There's a patch of bare end grain on our folding pole, at the sloped end of a half-round wooden block, and it shows when the ladder is open. Please design its cover.

The end is a half round of 39 mm radius, sloped at 10° from square. Use the middle of its straight edge as datum. A 1 mm leather cover wraps the round side and is cut to stand 2 mm above the end grain all round. Each time the ladder closes, a rubber-soled rail tip sweeps over this end, about 3 mm off the wood at its nearest, and must not catch.

It carries no load beyond knocks. It should go with brass fittings nearby. Quantity is 200 a year, and press dies are out.

The leather rim sets the level: a 2 mm plate lies flush inside it and leaves about 1 mm to the passing tip. I cut a half disc by laser from brass C260 and tumble its edges.

Its radius is 38.7 mm, 0.3 mm less than the wood, so it drops inside the leather without pushing it outward. The straight edge runs along the block's flat side.

Glue on end grain is a poor bond by itself, so two brass pins back it up, 16 mm from the straight edge and 18 mm each side of the middle. Their heads must not stand in the tip's way. Each 1.7 mm hole is therefore countersunk at 90° to 3.2 mm, and the heads finish flush.

CAD program (CadQuery, mm):

```python
"""Block plate."""

import cadquery as cq

POLE_R = 40
LEATHER = 1
WOOD_R = POLE_R - LEATHER
PLATE_T = 2
BLOCK_PLATE_R = WOOD_R - 0.3  # it lies inside a rim of leather
PLATE_PINS = [(16, -18), (16, 18)]
PIN_HOLE_D = 1.7
PIN_HEAD_D = 3.2

plate = (
    cq.Workplane("XY")
    .moveTo(0, -BLOCK_PLATE_R)
    .threePointArc((BLOCK_PLATE_R, 0), (0, BLOCK_PLATE_R))
    .close()
    .extrude(PLATE_T)
    .faces(">Z")
    .workplane(origin=(0, 0, PLATE_T))
    .pushPoints(PLATE_PINS)
    .cskHole(PIN_HOLE_D, PIN_HEAD_D, 90)
)

result = plate
```
